Four sliding bolts lock the door of a plastic wafer box. I need the arm that forms each: one shape, 400,000 a year. Below, distances in mm run from the cam's axis and heights from the compartment's floor.

- PA6 cam: disc 87 across, 3.8 to 6.3 high. Its track, 5.25 wide and partly covered on top, moves the arm from radius 26 (open) to 38 (latched).
- Guides: 26.5 apart, 4 high, from 54 to 138.
- Cover: skirt's lower edge 8.75 high.
- Door: rim opening 17.5 wide, 0.1 to 8.75 high, at 144.5 to 147.5. Open, the arm stays within 153.5.
- Frame, door shut: wall at 154.3 to 158.1, window 19 wide, upper edge 8.65 high. Latched, pass through it, but not beyond 165.7.

The door may start 7.3 proud; the arm draws it in. Gasket and wafer springs push back with 150 N, about 40 N a bolt. It runs dry, friction about 0.2, and is washed at 70 °C.

Acetal runs dry against the PA6 cam. The arm is injection moulded: pin, pockets and slope all face up from a flat underside, so the mould needs no slides.

A 3.4 mm tongue reaches under the disc and carries a 5 mm pin for the track. The full-height body starts at 56.5, so it clears the disc by 1 mm when open. It is 26 wide, and at least 77 mm of its length stays between the guides, which keeps it straight.

The bolt is 17 wide and ends at 165. Its 45° slope falls 7.8 to a tip 0.55 thick, which passes under the window's edge with the door 7.3 proud. A 7 mm radius flattens the slope as the load grows.

At 45°, 40 N takes 40 x 1.5 + 40 x 0.2 = 68 N of push. At the pin's end that makes 68 x 2.6 / 12.3 = 14 MPa, which acetal bears easily.

Lengthwise pockets leave ribs about 2 mm thick, along which the window's edge slides without catching.

The part in FreeCAD (millimetres):

```python
"""Latch arm. Drawn latched, reaching along +y from the cam's axis; z = 0 lies 15 above the compartment's floor."""

import math

import FreeCAD as App
import Part
from FreeCAD import Vector

DRAFT = 1
PLAY = 0.25
FLOOR = -15
DISC_Z = -11.2
DISC_T = 2.5
LATCHED_R = 38
FOLLOWER_D = 5
ARM_W, ARM_TOP, ARM_START, ARM_SHOULDER, BOLT_W, BOLT_END = 26, -6.5, 56.5, 143.5, 17, 165
PULL_IN = 7.8
BEVEL_R = 7
SHARP = 0.001  # radius at the foot of an inner corner, which the draft opens into a cone


def outline(corners, mirrored=False, inset=0):
    """A wire through (x, y, radius) corners, moved inwards by inset; mirrored adds their images at -x."""
    corners = [(*c, 0)[:3] for c in corners]
    corners += [(-x, y, r) for x, y, r in reversed(corners) if mirrored and x]
    if sum(a[0] * b[1] - a[1] * b[0] for a, b in zip(corners, corners[1:] + corners)) < 0:
        corners.reverse()
    points = [Vector(x, y, 0) for x, y, r in corners]
    joints = []
    for i, (x, y, r) in enumerate(corners):
        p = points[i]
        before = (p - points[i - 1]).normalize()
        after = (points[(i + 1) % len(points)] - p).normalize()
        n1, n2 = Vector(-before.y, before.x, 0), Vector(-after.y, after.x, 0)
        diagonal = (n1 + n2) * (1 / (1 + n1.dot(n2)))
        if r:
            turn = 1 if before.cross(after).z > 0 else -1
            centre = p + diagonal * (turn * r)
            reach = turn * r - inset
            middle = (n1 + n2).normalize()
            joints.append([centre - n * reach for n in (n1, middle, n2)])
        else:
            joints.append([p + diagonal * inset])
    edges = []
    for joint, following in zip(joints, joints[1:] + joints[:1]):
        if len(joint) == 3:
            edges.append(Part.Arc(*joint).toShape())
        edges.append(Part.LineSegment(joint[-1], following[0]).toShape())
    return Part.Wire(edges)


def drafted(corners, z, height, mirrored=False):
    """A solid from the outline at z, narrowing by DRAFT over height (negative goes down)."""
    start = outline(corners, mirrored)
    end = outline(corners, mirrored, abs(height) * math.tan(math.radians(DRAFT)))
    start.translate(Vector(0, 0, z))
    end.translate(Vector(0, 0, z + height))
    return Part.makeLoft([start, end], True, True)


def pocket(x, y, width, length):
    """A drafted pocket with rounded corners, centred on (x, y), down from the arm's top."""
    w, l = width / 2, length / 2
    corners = [(x + w, y - l, 1), (x + w, y + l, 1), (x - w, y + l, 1), (x - w, y - l, 1)]
    return drafted(corners, ARM_TOP, 2.5 - height)


low, tongue = FLOOR + 0.15, DISC_Z - PLAY - FLOOR - 0.15
height = ARM_TOP - FLOOR - 0.15

arm = drafted(
    [(ARM_W / 2, ARM_START, 2), (ARM_W / 2, ARM_SHOULDER, 1), (BOLT_W / 2, ARM_SHOULDER, SHARP), (BOLT_W / 2, BOLT_END, 1.5)],
    low, height, mirrored=True)
arm = arm.fuse(drafted([(5, LATCHED_R - 5, 4.5), (10, ARM_START + 1)], low, tongue, mirrored=True))
arm = arm.fuse(Part.makeCylinder(FOLLOWER_D / 2, DISC_Z + DISC_T - FLOOR - 0.3, Vector(0, LATCHED_R, low)))
arm = arm.removeSplitter()

pockets = [pocket(x, (ARM_START + ARM_SHOULDER) / 2, 4, ARM_SHOULDER - ARM_START - 4) for x in (-9, -3, 3, 9)]
pockets += [pocket(x, (ARM_SHOULDER + BOLT_END) / 2 - 1, 2.6, BOLT_END - ARM_SHOULDER - 3) for x in (-4.8, 0, 4.8)]
arm = arm.cut(pockets)

# the bevel that draws the door in, flatter as the load grows
bevel = outline([(ARM_SHOULDER + 2, ARM_TOP), (BOLT_END - PULL_IN, ARM_TOP, BEVEL_R), (BOLT_END, ARM_TOP - PULL_IN), (BOLT_END, 0)])
bevel.Placement = App.Placement(Vector(-BOLT_W, 0, 0), App.Rotation(Vector(1, 1, 1), 120))  # x along y, y along z
arm = arm.cut(Part.Face(bevel).extrude(Vector(2 * BOLT_W, 0, 0)))

result = arm.removeSplitter()
Part.show(result)
```
